A lid for a small gearbox, 200,000 a year. All axes run along x, and places are (y, z) from the middle of the housing's underside. The case's rim is at x = 12.6. Two fixed 1 mm pins stand out of it: one at (-1.16, 24.57) ends at x = 14.6, the other at (-7.16, 24.57) at x = 15.6. The output shaft at (-5.4, 18.0) ends in a 2.4 mm journal up to x = 15.5 and loads the lid with about 15 N, or 36 N when the output is forced by hand.

The gear on the first pin ends at x = 12.95, those on the second pin and the output shaft at 14.25; wheels are up to 10.2 mm across. The case takes two 1.7 mm screws, with heads 1.4 mm high, at (-9.5, 10.7) and (7.6, 28.3). Its opening reaches 5.35 mm out from the triangle between the two pins and the output shaft, and 2.3 mm from the motor's axis at (4.66, 23.96); the wall round it is 1 mm thick at the rim. The housing's wall begins at x = 15.75. During assembly a timing pin just under 1.1 mm thick must pass into the output wheel at (-5.4, 15.0).

The two pins already stand exactly where the gears need them, so they locate the lid as well: their holes are 1.03 mm, and no dowels are added. PA6 is moulded for it, as it makes a good greased bearing. The journal runs in a 2.5 mm bore; between the lead-ins 0.65 mm of it bears, so 15 N makes 15 / (2.4 × 0.65) = 10 MPa, and 36 N makes 23 MPa.

The lid is a shallow cup, closed by 1.25 mm at x = 15.6, just inside the housing. It leaves the gears on the second pin and the output shaft 0.1 mm of end play. The gear on the first pin ends sooner and could wander by 1.4 mm, so a boss reaches down to x = 13.05 and stops it at 0.1 mm too.

The screw ears are only 1.2 mm thick and lie at the rim. The heads then end at x = 15.2, below the lid's face. A 1.1 mm hole lets the timing pin through.

The model, in FreeCAD:

```python
"""Gear lid."""

import math

import FreeCAD as App
import Part
from FreeCAD import Vector

DRAFT = 0.5  # degrees
PLAY = 0.1  # between housing pieces
PLATE = 1.2  # inner walls
RIB = 1.0
CHEEK_X = 4.6  # the gear case's inner face
FINE_M = 0.3
LAST_M = 0.4
MOTOR_Z = 9
PINION_Z = 10
WHEEL_Z = 30
OUTPUT_Z = 24
LAYER = 1.5
END_PLAY = 0.1
THIRD_L = 4.0  # length of the gear under the lid's boss
PIN_D, PIN_L = 1.0, 10.0  # ISO 8734
JOURNAL_D = 2.4
RUN = 0.1


def beside(centre, distance, angle):
    return centre[0] + distance * math.cos(math.radians(angle)), centre[1] + distance * math.sin(math.radians(angle))


OUTPUT = (-5.4, 18.0)
PIN_2_WAY, PIN_1_WAY, MOTOR_WAY = 105, 0, -6  # from each axis to the next
PIN_2 = beside(OUTPUT, LAST_M * (OUTPUT_Z + PINION_Z) / 2, PIN_2_WAY)
PIN_1 = beside(PIN_2, FINE_M * (WHEEL_Z + PINION_Z) / 2, PIN_1_WAY)
MOTOR = beside(PIN_1, FINE_M * (WHEEL_Z + MOTOR_Z) / 2, MOTOR_WAY)
TIMING_D, WHEEL_TIMING = 1.1, (0, -3.0)
CASE_FLOOR = CHEEK_X + PLATE
FIRST_LAYER = CASE_FLOOR + 0.15
CASE_RIM, LID_INSIDE, LID_TOP = 12.6, 14.35, 15.6
GEAR_ROOM_R, PINION_ROOM_R, CASE_WALL = 5.35, 2.3, 1.05
LID_SCREWS = [(-9.5, 10.7), (7.6, 28.3)]
CLEAR_D = 1.9
BOSS_R = 1.8

X = Vector(1, 0, 0)


def cylinder(centre, r, start, end):
    """A cylinder along x round a centre (y, z)."""
    return Part.makeCylinder(r, end - start, Vector(start, *centre), X)


def wheels_outline(x, r):
    """The wire at x that runs round the three wheel axes at the distance r."""
    corners = [Vector(x, *centre) for centre in (OUTPUT, PIN_1, PIN_2)]
    edges = []
    for i in range(3):
        before, here, after = corners[i - 1], corners[i], corners[(i + 1) % 3]
        n1 = (here - before).cross(X).normalize()
        n2 = (after - here).cross(X).normalize()
        middle = (n1 + n2).normalize()
        edges.append(Part.Arc(here + n1 * r, here + middle * r, here + n2 * r).toShape())
        edges.append(Part.LineSegment(here + n2 * r, after + n2 * r).toShape())
    return Part.Wire(edges)


def drafted_room(start, end, wall, angle=DRAFT):
    """The room round the wheels, grown by a wall, with the moulds' draft, so that it shrinks on its way."""
    shrink = (end - start) * math.tan(math.radians(angle))
    wheels_r, motor_r = GEAR_ROOM_R + wall, PINION_ROOM_R + wall
    wheels = Part.makeLoft([wheels_outline(start, wheels_r), wheels_outline(end, wheels_r - shrink)], True, True)
    motor = Part.makeCone(motor_r, motor_r - shrink, end - start, Vector(start, *MOTOR), X)
    return wheels.fuse(motor).removeSplitter()


def gear_room(start, end):
    """The room round the wheels."""
    wheels = Part.Face(wheels_outline(start, GEAR_ROOM_R)).extrude(X * (end - start))
    return wheels.fuse(cylinder(MOTOR, PINION_ROOM_R, start, end)).removeSplitter()


def ears(tie):
    """The lid screws' bosses, each tied to the gear room's wall."""
    shapes = []
    for screw, hub in zip(LID_SCREWS, (OUTPUT, MOTOR)):
        shapes.append(cylinder(screw, BOSS_R, CASE_RIM, CASE_RIM + PLATE))
        a, b = Vector(CASE_RIM, *hub), Vector(CASE_RIM, *screw)
        across = (b - a).cross(X).normalize() * (tie / 2)
        outline = Part.makePolygon([a + across, b + across, b - across, a - across, a + across])
        shapes.append(Part.Face(outline).extrude(X * PLATE))
    return shapes


lid = drafted_room(CASE_RIM, LID_TOP, CASE_WALL - 0.05)
lid = lid.multiFuse(ears(2 * BOSS_R - 0.4)).removeSplitter()
lid = lid.cut(gear_room(CASE_RIM, LID_INSIDE))

thrust = FIRST_LAYER + 2 * LAYER + THIRD_L + END_PLAY
# boss over the gear on the first pin
lid = lid.fuse(cylinder(PIN_1, PIN_D / 2 + RIB, thrust, LID_INSIDE)).removeSplitter()

for centre, d, start, end in ((PIN_1, PIN_D + 0.03, thrust, CHEEK_X + PIN_L + PLAY), (PIN_2, PIN_D + 0.03, LID_INSIDE, LID_TOP),
                              (OUTPUT, JOURNAL_D + RUN, LID_INSIDE, LID_TOP)):
    lid = lid.cut(cylinder(centre, d / 2, start, end))
    lid = lid.cut(Part.makeCone(d / 2 + 0.2, d / 2, 0.2, Vector(start, *centre), X))
for screw in LID_SCREWS:
    lid = lid.cut(cylinder(screw, CLEAR_D / 2, CASE_RIM, CASE_RIM + PLATE))
timing = (OUTPUT[0] + WHEEL_TIMING[0], OUTPUT[1] + WHEEL_TIMING[1])
lid = lid.cut(cylinder(timing, TIMING_D / 2, LID_INSIDE, LID_TOP))

result = lid.removeSplitter()
Part.show(result)
```
